Two of these, facing each other on a robot's gripper, pick up round radio connectors 2 to 3 mm across and 3 mm high and press them onto a circuit board. Each is fixed to a finger with an upright groove, 8.08 mm wide and 1.5 mm deep, and two M3 threads in its middle, 11 mm apart. From the lower thread, the finger ends 9 mm below, and the tips must reach 20 mm below. The line on which the pair closes lies 10 mm to the side of the threads when open and 7.5 mm when shut; the tips shouldn't touch when shut. The gripper squeezes with 50 N, and seating takes up to 25 N downward. The ends must stay clear of the board while the connector is held. The gripping surfaces see thousands of cycles a day. 2,000 pieces a year.

Hard wear at a tiny contact rules out aluminium, so the tips are 304 stainless. A flat shape 3 mm thick can be cut by laser, and then only the gripping groove needs milling.

The shank is 7.85 mm wide and lies in the finger's groove, which keeps it from turning. Below the finger it steps sideways to a blade 3 mm wide at its end, with its edge 7.4 mm from the screws, so 0.2 mm stays open between the shut tips if both shanks are centred. But each shank has 0.23 mm of play in its groove, enough for the tips to touch. So each tip must be pushed against the groove's outer wall, away from its partner, while its screws are tightened. Then 0.43 mm stays open, still less than the 0.63 mm between the tips when they hold a 2 mm connector. Where it leaves the finger, the grip bends it with 50 × 10 = 500 N mm, or 16 MPa.

A 90° V, 2.2 mm wide, centres any connector from 2 to 3 mm on its flanks. It is only 2 mm high: on a 3 mm connector the ends stay 1 mm off the board, and the solid edge above overlaps the connector's top by about 0.5 mm on each side and pushes it home.

The model, in CadQuery:

```python
"""Finger tip. Y points up, the origin is 153 mm above the lower screw, and the other tip lies toward -X."""

import cadquery as cq

CLEARANCE = {2.5: 2.9, 3: 3.4, 4: 4.5, 5: 5.5, 6: 6.6, 8: 9}
JAW_X = 10
JAW_TRAVEL = 2.5
FINGER_TOP = -136
FINGER_BOTTOM = -162
TIP_THICK, TIP_END, TIP_HOLES, TIP_SHUT = 3, -173, (-142, -153), 0.1
TIP_SHANK = 7.85
VEE_WIDE, VEE_HIGH, VEE_R = 2.2, 2, 0.8  # a 90 degree groove centres a connector of 2 to 3 mm, and its roof presses it home
TIP_INNER = JAW_TRAVEL + TIP_SHUT - JAW_X  # the gripping edge

half, knee = TIP_SHANK / 2, FINGER_BOTTOM - 0.5

part = (
    cq.Workplane("XY")
    .polyline([
        (TIP_INNER, TIP_END),
        (TIP_INNER + TIP_THICK, TIP_END),
        (half, knee),
        (half, FINGER_TOP),
        (-half, FINGER_TOP),
        (-half, knee),
        (TIP_INNER, knee - 4),
    ])
    .close()
    .extrude(TIP_THICK / 2, both=True)
    .edges("|Z")
    .filter(lambda e: e.Center().y > TIP_END + 1)
    .fillet(1.5)
    .faces(">Z")
    .workplane(origin=(0, 0, 0))
    .pushPoints([(0, z) for z in TIP_HOLES])
    .hole(CLEARANCE[3])
)

vee = (
    cq.Workplane("XZ", origin=(TIP_INNER, TIP_END, 0))
    .polygon(4, VEE_WIDE)
    .extrude(-VEE_HIGH)
    .edges(">X")
    .fillet(VEE_R)
)

result = part.cut(vee)
```
